Closing the side of an outdoor robot, this cover is its outermost point and the first thing to brush a gatepost. It sits on a metal ring whose top is part of a sphere of 263 mm radius, between 132 and 153 mm from the axis, with eight M3 threads square to that surface, which they enter 138.4 mm from the axis; a rubber bead lies round the ring's edge just below the cover's rim, which may reach 159 mm from the axis, and the gate leaves 110 mm of height above the rim. It stands in sun and rain, goes under water, comes off for service, and 200 are wanted each year.

Two hundred shallow domes a year don't repay an injection tool, so I vacuum-form them from ASA, which stands sunlight, and paint them.

The inner radius is 263 mm, the same as the ring's seat, so the cap beds over the whole land. The rim is 316 mm across and the dome 52 mm high. It has only 11% more area than a flat disc of that size, so the sheet thins little in forming, and the even curve sheds a glancing knock.

A 3 mm wall is enough for the countersunk M3 heads to lie flush, with nothing to catch on a post. The eight holes are drilled square to the surface, so each head seats all round. They start 140 mm from the axis on the outside and come out over the threads at 138.4 mm. The rim is cut plain and ends above the bead.

The model, in CadQuery:

```python
"""End cap. z runs outward along its axis from the robot's centre, so the rim lies at z = 463."""

from math import cos, radians, sin, sqrt
import cadquery as cq

CAP_TOP, CAP_WALL, CAP_R, CAP_Z, CAP_SCREWS, CAP_SCREW_R = 515, 3, 158, 463, 8, 140
CLEAR = {3: 3.4, 4: 4.5, 5: 5.5, 6: 6.6, 8: 9, 10: 11}  # ISO 273
SUNK_HEAD = 2.24  # ISO 10642, times the thread


def polar(r, angle):
    return r * cos(radians(angle)), r * sin(radians(angle))


def leg(hypotenuse, side):
    return sqrt(hypotenuse**2 - side**2)


DOME_R = (CAP_R**2 + (CAP_TOP - CAP_Z) ** 2) / (2 * (CAP_TOP - CAP_Z))
DOME_CENTRE = CAP_TOP - DOME_R


def make_end_cap():
    inner_dome_r = DOME_R - CAP_WALL
    inner_r = leg(inner_dome_r, CAP_Z - DOME_CENTRE)
    cap = (
        cq.Workplane("XZ")
        .moveTo(CAP_R, CAP_Z)
        .threePointArc((CAP_R / 2, DOME_CENTRE + leg(DOME_R, CAP_R / 2)), (0, CAP_TOP))
        .lineTo(0, CAP_TOP - CAP_WALL)
        .threePointArc((inner_r / 2, DOME_CENTRE + leg(inner_dome_r, inner_r / 2)), (inner_r, CAP_Z))
        .close()
        .revolve(360, (0, 0, 0), (0, 1, 0))
    )

    # countersunk screw holes, square to the dome
    rise = leg(DOME_R, CAP_SCREW_R)
    for a in range(0, 360, 360 // CAP_SCREWS):
        x, y = polar(CAP_SCREW_R, a)
        place = cq.Plane(origin=(x, y, DOME_CENTRE + rise), normal=(x, y, rise))
        cap = (
            cap.copyWorkplane(cq.Workplane(place))
            .pushPoints([(0, 0)])
            .cskHole(CLEAR[3], 3 * SUNK_HEAD, 90, depth=CAP_WALL + 1)
        )
    return cap


result = make_end_cap()
```
